A round red control on a desk robot's chest: turned without end, pressed by 1 mm, and read by a magnetic sensor. Datum: rear face of the guide sleeve, forward positive, in mm.

- Sleeve: bore 6.3, outside 8.4, from 0 to 17.
- Cup round it: 23.8 across, floor at 3.5.
- Spring: 10.1 outside, 8.9 inside. It stands on the cup's floor and must be 17.9 long at rest, when it pushes with 0.4 N.
- Retainer: E-clip DIN 6799-5, 0.7 thick, against the sleeve's rear face.
- Magnet: 4 across, 3 long, on the axis. The sensor's face is at -7.3; the air gap is 1.8 at rest and never under 0.8.
- Load: a palm's 100 N. None of it may reach sleeve, clip or sensor.
- The control should stand well out of the cup, for fingers to grip.
- 20 a year, matt red.

Cap and stem are one resin print, built with the stem upright so that it comes out round. The cap is painted and the stem masked.

The rim ends at 4.5, exactly 1 mm before the cup's floor, so the rim is the stop. Its flat is 1.6 mm wide, and 100 N on it makes about 1 MPa. At that point the stem's end, at -5.5 when at rest, is still 0.8 from the sensor.

The spring sets the depth inside: 3.5 + 17.9 puts its seat at 21.4, and a front wall of 1.6 brings the face to 23. The stem's root widens to 8.4 there and centres the spring. The outside tapers from 22.8 to 22.2 and leaves 0.5 mm of air in the cup.

The stem is 6 mm, with 0.15 play on each side for grease. Its clip groove is 5 across and 0.05 wider than the clip. The magnet is glued into a pocket 4.1 across in the end.

The part in CadQuery (millimetres):

```python
"""Red cap."""

import cadquery as cq

LEAD_IN = 0.3  # chamfer round the rim's outer edge and the stem's end
CAP_D = 22.8
CAP_FRONT_D = 22.2
CAP_EDGE = 1.6
CAP_REAR, CAP_FRONT = 4.5, 23
CAP_WALL = 1.6
CAP_HUB_L = 2
STEM_D = 6
STEM_END = -5.5
SLEEVE_D = 8.4
CLIP_GROOVE_D = 5
CLIP_T = 0.7
CLIP_PLAY = 0.05
MAGNET_D, MAGNET_T, MAGNET_PLAY = 4, 3, 0.05  # 36 mT at the sensor at rest and 80 mT pressed

floor = CAP_FRONT - CAP_WALL
cap = (
    cq.Workplane("XZ")
    .polyline([
        (0, CAP_REAR),
        (CAP_D / 2, CAP_REAR),
        (CAP_FRONT_D / 2, CAP_FRONT),
        (0, CAP_FRONT),
    ])
    .close()
    .revolve(360, (0, 0), (0, 1))
    .faces(">Z").edges().fillet(CAP_EDGE)
    .faces("<Z").edges().chamfer(LEAD_IN)
)

# cored out round the stem, whose root centres the spring
core = cq.Workplane("XY").circle(CAP_FRONT_D / 2 - CAP_WALL).extrude(floor)
stem = (
    cq.Workplane("XZ")
    .polyline([
        (0, STEM_END),
        (STEM_D / 2, STEM_END),
        (STEM_D / 2, floor - CAP_HUB_L),
        (SLEEVE_D / 2, floor),
        (0, floor),
    ])
    .close()
    .revolve(360, (0, 0), (0, 1))
    .faces("<Z").edges().chamfer(LEAD_IN)
)

# the clip's groove
groove = (
    cq.Workplane("XY", origin=(0, 0, -CLIP_T))
    .circle(STEM_D)
    .circle(CLIP_GROOVE_D / 2)
    .extrude(CLIP_T + CLIP_PLAY)
)

# the magnet's pocket
pocket = (
    cq.Workplane("XY", origin=(0, 0, STEM_END))
    .circle(MAGNET_D / 2 + MAGNET_PLAY)
    .extrude(MAGNET_T)
)

result = cap.cut(core).union(stem).cut(groove).cut(pocket)
```
